A toy drone's battery slides into the tail and is pulled out for charging. Design its lower case. Use the aircraft's datum: x from the centre line, y aft, z up from the ground.

The bay is 21.4 mm wide with its floor at z 5.7, from a stop at y −14.04 to the mouth at y 57.5. A springy barb, 4 mm wide and 1.2 high, stands on the floor from y 53.2 to 57. The mouth's lower corners are filled at 45°, 1.5 mm up and in.

Inside go a cell, 18 × 50 × 7 mm with its long edges rounded by 2 mm, which swells with age, and ahead of it a charging board, 18.4 × 13 × 0.8 mm with its front corners cut off by 0.6 mm. The board's top is level with the lid's underside at z 14.4. A micro-USB socket, 7.5 × 2.5 mm, hangs under its front edge, and the plug's push must not reach the cell. A child has to be able to grip the battery. 200,000 a year, plus spares.

From the bay's floor to the lid there are 8.7 mm for a 7 mm cell that swells, so the wall is only 0.9 mm; ABS fills that by injection moulding and welds to a lid of the same plastic. The case is 21 mm wide and open at the top. It leaves 0.7 mm above the cell for tape and swelling.

Its front end tapers by 1.1 mm a side, so it finds the bay. The lower edges are chamfered by 1.6 mm to pass the filled corners; upside down, the square upper edges stop at the mouth.

A blind pocket takes the barb. It lies behind the cell, so nothing can reach the foil.

The board rests on four ledges. Two ribs 0.2 mm behind it take the plug's push before the cell does, and a notch in the front wall clears the socket.

The case ends at y 65.5, 8 mm outside the tail, with a 1.6 mm rib beneath for the finger.

The model, in CadQuery:

```python
"""Battery case."""

import math
import cadquery as cq

WALL = 1.0
DRAFT = 1.0
RIB = 1.0
PLAY = 0.2  # between moulded pieces that run or slide
FLOOR_Z = 4.7
FLOOR_TOP = FLOOR_Z + WALL
CATCH_Y = 53.2
CATCH_BARB = 1.2
CATCH_L = 3.8
CASE_W, CASE_WALL, CASE_Y, CASE_Z = 21, 0.9, (-14, 65.5), (5.8, 14.4, 15.4)
CASE_NOSE = 1.1
CASE_NOSE_L = 2.4
CASE_KEY = 1.6
GRIP_W, GRIP_T, GRIP_H = 14, 1.2, 1.6
CHARGER_Y = (-12.8, 0.2)
CHARGER_T = 0.8
USB_W = 7.5
USB_H = 2.5


def tan(degrees):
    return math.tan(math.radians(degrees))


def whole(half):
    """A half outline with its mirror image, anticlockwise."""
    return [*half, *((-x, y) for x, y in reversed(half) if x)]


def inset(outline, by):
    """The anticlockwise outline with each side moved inward."""
    lines = []
    for a, b in zip(outline, outline[1:] + outline[:1]):
        nx, ny = (a[1] - b[1]) / math.dist(a, b), (b[0] - a[0]) / math.dist(a, b)
        lines.append((nx, ny, nx * a[0] + ny * a[1] + by))
    return [
        ((c * e - b * f) / (a * e - b * d), (a * f - c * d) / (a * e - b * d))
        for (a, b, c), (d, e, f) in zip(lines[-1:] + lines[:-1], lines)
    ]


def drafted(x0, x1, y0, y1, z0, z1, lean=DRAFT, by=0, at=None):
    """A block that narrows from z0 toward z1. It has the given sides, moved in by `by`, at height `at` (z0 if left out)."""
    at = z0 if at is None else at
    by += math.copysign(1, z1 - z0) * (z0 - at) * tan(lean)
    return (
        cq.Workplane("XY", origin=((x0 + x1) / 2, (y0 + y1) / 2, z0))
        .rect(x1 - x0 - 2 * by, y1 - y0 - 2 * by)
        .extrude(z1 - z0, taper=lean)
    )


def case_body(by=0):
    """The case's outer body, moved in by `by` and then open at the top."""
    (front, back), (floor, rim, _) = CASE_Y, CASE_Z

    def half(z):
        return CASE_W / 2 - (rim - z) * tan(0.55)

    section = whole([
        (half(floor) - CASE_KEY, floor),
        (half(floor + CASE_KEY), floor + CASE_KEY),
        (half(rim + 5), rim + 5),
    ])
    rims = [
        cq.Wire.makePolygon([cq.Vector(x, y, z) for x, z in inset(section, by + lead)], close=True)
        for y, lead in ((front - 0.01, CASE_NOSE), (front + CASE_NOSE_L + by / 4, 0), (back + 1, 0))
    ]
    return cq.Workplane(obj=cq.Solid.makeLoft(rims, True)).intersect(
        drafted(-15, 15, front, back, rim + by, floor - 1, 0.55, by, rim)
    )


def catch_pocket(by=0):
    """The blind pocket for the catch's barb, behind the cell, grown by `by`."""
    return drafted(
        -2.4, 2.4, CATCH_Y - 0.05, CATCH_Y + CATCH_L + 0.3,
        CASE_Z[0] + (by / 2 if by else -1), FLOOR_TOP + CATCH_BARB + PLAY + by,
        DRAFT, -by, CASE_Z[0],
    )


def usb_notch():
    return drafted(
        -USB_W / 2 - 0.4, USB_W / 2 + 0.4, CASE_Y[0] - 3, CASE_Y[0] + 1.5,
        CASE_Z[1] + 1, CASE_Z[1] - CHARGER_T - USB_H - 0.4, 2,
    )


def grip():
    """A rib across the rear end, which stands down from the floor: the finger pulls the battery out by it."""
    back = CASE_Y[1] - 0.5
    return drafted(-GRIP_W / 2, GRIP_W / 2, back - GRIP_T, back, CASE_Z[0], CASE_Z[0] - GRIP_H, 3)


def side_ribs(x, y0, y1, top):
    """A rib on each side wall, from x outward, with its given size at the top."""
    return (
        drafted(x, CASE_W / 2, y0, y1, CASE_Z[0], top, 0.55, at=top)
        .intersect(case_body(CASE_WALL / 2))
        .mirror("YZ", union=True)
    )


case = case_body().cut(case_body(CASE_WALL))
for y in (CHARGER_Y[0] + 3, CHARGER_Y[1] - 3):  # ledges for the charging board
    case = case.union(side_ribs(8, y - RIB / 2, y + RIB / 2, CASE_Z[1] - CHARGER_T))
case = (
    case
    .union(side_ribs(7, CHARGER_Y[1] + PLAY, CHARGER_Y[1] + PLAY + RIB, CASE_Z[1] - 0.2))  # keep the plug's push off the cell
    .union(grip())
    .union(catch_pocket(CASE_WALL))
    .cut(usb_notch())
    .cut(catch_pocket())
)

result = case
```
